At each end of its travel, a slide runs into a soft buffer if the control fails. The slide's plate is only 15 mm thick, too thin a target. Design the piece under the plate's end edge that gives the buffer a proper face.

Take the plate's underside as z = 0. The buffer is 50 mm in diameter, with its axis at z = -11, and it meets the plate's end edge squarely. When it is squeezed, the plate's end passes over a fixed cross tube whose top is at z = -38.

The slide with its load weighs 111 kg and arrives at up to 1 m/s. The buffer gives way by 35 mm, so the mean force is 1.6 kN. Allow 5 kN at the peak. There is one piece at each end of the slide, so 240 a year.

The buffer covers z = +14 to -36, and the plate's edge already meets the upper 14 mm. A block 35 mm high, set flush with that edge, makes a face 50 mm high in all. It is 50 mm wide, like the buffer, and passes 3 mm above the cross tube.

The piece rides on a fast slide, so I use aluminium. A length of flat bar, sawn, tapped and anodised, needs no other shaping.

It is 25 mm deep, with two blind M8 threads in its top, 30 mm apart, for screws through the plate. The block's share of the peak is about 3.9 kN, 16 mm below the plate, which tips it with 62 N m. Over the 12.5 mm from the screws to the rear edge that is 5 kN, or 2.5 kN a screw, well below an M8's preload. The threads are 22 mm deep, so the soft metal holds.

CAD program (CadQuery, mm):

```python
"""Slide bumper."""

import cadquery as cq

PITCH = {3: 0.5, 4: 0.7, 5: 0.8, 6: 1, 8: 1.25, 10: 1.5, 12: 1.75, 14: 2, 16: 2, 20: 2.5}
BUMPER = (50, 25, 35)
BUMPER_BOLTS = 30


def turned(profile):
    """A solid of revolution about z from its (radius, z) outline."""
    return cq.Workplane("XZ").polyline(profile).close().revolve(360, (0, 0, 0), (0, 1, 0))


def blind_thread(d, depth):
    """The room of a blind tapped hole below z = 0: thread, three more pitches of core hole, and the drill's point."""
    core, floor = round(d - PITCH[d], 1) / 2, depth + 3 * PITCH[d]
    return turned([(0, 0), (d / 2, 0), (d / 2, -depth), (core, -depth), (core, -floor), (0, -floor - 0.6 * core)])


thread = blind_thread(8, 22).val()

result = (
    cq.Workplane("XY")
    .rect(BUMPER[0], BUMPER[1])
    .extrude(-BUMPER[2])
    .rarray(BUMPER_BOLTS, 1, 2, 1)
    .eachpoint(lambda loc: thread.moved(loc), combine="cut")
)
```
